Three round feet hang under a welded shaking table, and a wall is wanted between each two of them. Depths below are from the deck's underside.

The foot tubes are 160 mm across, 736.1 mm apart from axis to axis, and end at 386. On the wall's outer face two upright webs arrive 135 mm either side of its middle, each with up to 57 kN of vertical load. Between and beyond them a sloping plate, 480 mm wide, pushes or pulls horizontally with up to 190 kN at depths of 345 to 363. On the inner face a horizontal plate is welded on between 347 and 367.

The table is welded in aluminium and gets no heat treatment. Count on 30 a year.

The sloping plate and the horizontal plate meet this wall at almost the same depth, so the 190 kN passes straight through it. What remains is the webs' vertical load, which bends the wall between the feet.

Each web sits 153 mm from a tube's face: 57 kN x 153 mm = 8.7 kN m. A 20 mm plate, 382 mm deep, takes that at 18 MPa, well below the 110 MPa or so that 6061 keeps beside its welds.

But the table shakes, so the load reverses and the stress ranges over 36 MPa. Beside a web's weld, aluminium endures only about 28 MPa of range for two million cycles. The wall is saved by its neighbours: with 150 mm of the deck above and 150 mm of the plates near its foot, its section modulus grows from 486 to about 1560 cm3, and the range falls to 11 MPa.

The depth of 382 mm leaves 15 mm below the horizontal plate for a fillet weld, and still ends above the tubes' lower ends.

That fillet alone does not hold. Deck, walls and horizontal plate close a box, so it can be laid from below only. On a 10 mm throat, 480 mm long, the reversing 190 kN makes a range of 79 MPa, and the root of such a fillet endures about 12 MPa for two million cycles. The horizontal plate's edge must therefore be bevelled through its full 20 mm and welded through onto a backing strip on the wall, with the fillet below it. The range is then 40 MPa, against about 25 MPa for two million cycles. That gives some half a million cycles at full force, so the seams on both faces must be examined for cracks well before then.
 The length is 576 mm, from tube to tube.

So the part is a plain rectangle, laser-cut. Only its lower edge is free, and it is broken 0.4 mm on both sides. The other three lie in seams.

The part in CadQuery (millimetres):

```python
"""Keel, drawn lying flat: y = 0 is the deck's underside, and x counts from the axis of one foot."""

import math

import cadquery as cq

CORNERS = (0, 120, 240)
BREAK = 0.4
TOP = 1635
PLATE_T = 20
DECK_T = 25
FEET_R = 425
FOOT_D = 160
KEEL_Z = 1228
UNDER = TOP - DECK_T

FEET = [(FEET_R * math.sin(math.radians(a)), -FEET_R * math.cos(math.radians(a))) for a in CORNERS]

a, b = FOOT_D / 2, math.dist(FEET[0], FEET[1]) - FOOT_D / 2

# A free lower edge is broken on both sides; the others lie in seams.
result = (
    cq.Workplane("XY")
    .polyline([(a, 0), (a, KEEL_Z - UNDER), (b, KEEL_Z - UNDER), (b, 0)])
    .close()
    .extrude(PLATE_T / 2, both=True)
    .edges("|X and <Y")
    .chamfer(BREAK)
)
```
